A servo moves each aileron of a model plane through a short rod under the wing, out in the weather. Please design the rod; at two a plane we need 10,000 a year.

It joins two nylon ball links. With servo and aileron centred, the balls are 58.2 mm apart. Each link has an M2 bore that starts 13 mm from the ball's centre and ends 4.6 mm from it. The length must be adjustable, to set the aileron level. The servo can push or pull with 18 N when it stalls, and the rod must not bow, or the aileron will flutter.

Straight 2 mm stainless wire, cut to length and threaded M2 at both ends, does the job and does not rust.

The length comes from the links. Their bores end 58.2 − 9.2 = 49 apart. A rod of 46 leaves 1.5 free at each end, so the links can be screwed further on as well as off. In the middle position each grips 6.9 of thread. The threads are 8 long, which leaves a little showing for adjustment. With a pitch of 0.4, half a turn of one link changes the length by 0.2. The thread bites into the nylon, so no lock nut is needed.

Push is the worst load. Even taken at the thread's core of 1.51 over the whole 58.2, the rod buckles only at π² × 193,000 × 0.255 / 58.2² = 143 N, eight times what the servo can give.

CAD program (FreeCAD, mm):

```python
"""Aileron pushrod."""

import FreeCAD as App
import Part
from FreeCAD import Vector

d = 2
length = 46

result = Part.makeCylinder(d / 2, length)
Part.show(result)
```
